Wanted: the inner half of a telescopic diagonal, which keeps a height-adjustable conveyor stand from leaning sideways. Use the upper pin as datum.

- **Upper pin:** M6, through a 4 mm lug on the column. The pin is 26 mm from the column's face, and the brace swings 15° on it.
- **Outer half:** a square tube with a 17 mm bore. Its mouth is 136 mm from the datum with the stand at its lowest and 323 mm at its highest.
- **Lower pin:** it crosses the outer half, 534 to 721 mm from the datum. The rod must never touch it.
- **Lock:** an M8 bolt, tightened to 4 N m, presses on the rod 14 mm inside the mouth.

Only sideways pushes load it, not the conveyor's weight. The machine is to stay light enough for the customer's lifter. The hall is warm and dusty. 80 a year are needed.

For a 17 mm square bore the rod is 16 mm square, which leaves 0.5 mm to each side for sliding. It is hollow, with a 1.5 mm wall: about 0.3 kg, where a solid bar of the same length would weigh 1.0 kg.

The length follows from the two end positions. At 490 mm, with the pin hole 12 mm from one end, the rod reaches 478 mm past the upper pin. At the highest setting 155 mm is then still inside the outer tube. At the lowest, its end stops 56 mm short of the lower pin.

The 12 mm beyond the pin hole puts the corners on a radius of 14.4 mm, well clear of the column's face at 26 mm. The hole is 6.2 mm, so the rod turns freely on an M6 pin. There are no holes for the lock bolt, which can grip anywhere along the travel.

The rod is sawn from S235 tube, drilled and zinc plated; paint would scrape off in the outer tube.

The model, in OpenSCAD:

```openscad
// Brace rod.

$fn = 96;

BRACE_HOLE = 6.2;
BRACE_WALL = 1.5;
BRACE_R = 2.5;
ROD_W = 16;
ROD_L = 490;
BRACE_EYE = 12;
eps = 0.01;

module rounded_rectangle(width, height, radius) {
    offset(r = radius)
        square([width - 2 * radius, height - 2 * radius], center = true);
}

module tube_section(width, height, wall, radius) {
    difference() {
        rounded_rectangle(width, height, radius);
        rounded_rectangle(width - 2 * wall, height - 2 * wall, radius - wall);
    }
}

difference() {
    translate([0, 0, -BRACE_EYE])
        linear_extrude(height = ROD_L)
            tube_section(ROD_W, ROD_W, BRACE_WALL, BRACE_R);
    rotate([90, 0, 0])
        cylinder(h = ROD_W + 2 * eps, d = BRACE_HOLE, center = true);
}
```
